An abrasive belt runs round an idler drum that must swing to keep it tight. Design the arm between pivot and drum. Datum: the pivot's axis at the arm's front face; x along the belt, the belt's pull acting towards -x. The pivot is a 16 mm shoulder screw, 40 mm long, with flanged bushes (18 mm outside, 12 mm long, flange 1 mm) and a 1.4 mm shim at each end. The drum's M12 stud enters from the front, 69 mm below the pivot, with 15.6 mm of thread. The belt pulls with 200 N, 70 mm in front of the arm. A 28 mm compression spring pushes back from the -x side at the stud's height, 17.5 mm behind the front face. A release lever bolts to the -x side, 40 mm from the pivot, with M6 threads 15 mm above and below it and 7.5 mm behind the front face. The swing is 8° each way. Twenty a year, in abrasive dust.

Belt and spring pull in planes 88 mm apart, which twists the arm on its pivot: 200 N x 0.088 m = 17.6 N m. I make it 35 mm thick, so the bushes' centres are 24 mm apart and carry about 730 N each, or 4 MPa. With flanges and shims that fills 39.8 of the pivot's 40 mm and leaves 0.2 mm of play. Bar can be more than 0.2 mm over its nominal thickness, and the arm would then jam, so the fitter measures each block and takes thinner shims where needed; they come in steps of 0.1 mm.

A plain block does the rest: 60 x 110 x 35 mm, sawn from 6061-T6 bar. There is no profile to mill, and 20 a year doesn't reward one. It is reamed through at 18 mm for the bushes and tapped M12, 19 mm deep, for the stud.

A pocket 29 mm wide and 4 mm deep keeps the spring's end in place. The lever's two M6 screws pass through the whole block from the far side, 2.7 mm clear of the bush bore, so the arm itself needs no threads for them.

The part in build123d (millimetres):

```python
"""Idler arm. Its origin is on the pivot, in the front face; y points up and z forward, out of that face."""

from build123d import *

ARM_L = 69
ARM_T = 35
ARM_FRONT = 40
ARM_REAR = 20
ARM_END = 19
ARM_TOP = 22
ARM_BORE = 18
RELEASE_T = 15
RELEASE_SCREWS = (-15, 15)
POCKET_D = 29
POCKET_DEPTH = 4
PITCH = {3: 0.5, 4: 0.7, 5: 0.8, 6: 1, 8: 1.25, 10: 1.5, 12: 1.75, 16: 2}
TAP_DRILL = {3: 2.5, 4: 3.3, 5: 4.2, 6: 5, 8: 6.8, 10: 8.5, 12: 10.2}
CLEAR = {3: 3.4, 4: 4.5, 5: 5.5, 6: 6.6, 8: 9, 12: 12.5}
X, Y, Z = Vector(1, 0, 0), Vector(0, 1, 0), Vector(0, 0, 1)
HIGH = (Align.CENTER, Align.CENTER, Align.MAX)


def at(point, way=Z, across=None):
    """A place whose z points along way."""
    return Plane(point, x_dir=across or (X if abs(way.X) < 0.9 else Y), z_dir=way).location


def spots(points, way=Z):
    return [at(point, way) for point in points]


def raised(places, height):
    return [place * Pos(0, 0, height) for place in places]


def drill(places, d, depth):
    with Locations(*places):
        Cylinder(d / 2, depth, align=HIGH, mode=Mode.SUBTRACT)


def blind_hole(places, d, depth):
    drill(places, d, depth)
    with Locations(*raised(places, -depth)):
        Cone(0, d / 2, 0.3 * d, align=HIGH, mode=Mode.SUBTRACT)


def tap(places, d, depth):
    """Blind threads, with the tap drill three pitches deeper."""
    drill(places, d, depth)
    blind_hole(places, TAP_DRILL[d], depth + 3 * PITCH[d])


def block(x0, x1, y0, y1, z0, z1, mode=Mode.ADD):
    with Locations(((x0 + x1) / 2, (y0 + y1) / 2, (z0 + z1) / 2)):
        Box(abs(x1 - x0), abs(y1 - y0), abs(z1 - z0), mode=mode)


with BuildPart() as arm:
    block(-ARM_FRONT, ARM_REAR, -ARM_L - ARM_END, ARM_TOP, -ARM_T, 0)
    drill([at((0, 0, 0))], ARM_BORE, ARM_T)  # H7 for the bushes
    tap([at((0, -ARM_L, 0))], 12, 19)  # the idler's stub
    drill(spots([(ARM_REAR, y, -RELEASE_T / 2) for y in RELEASE_SCREWS], X), CLEAR[6], ARM_FRONT + ARM_REAR)
    drill([at((-ARM_FRONT, -ARM_L, -ARM_T / 2), -X)], POCKET_D, POCKET_DEPTH)

result = arm.part
```
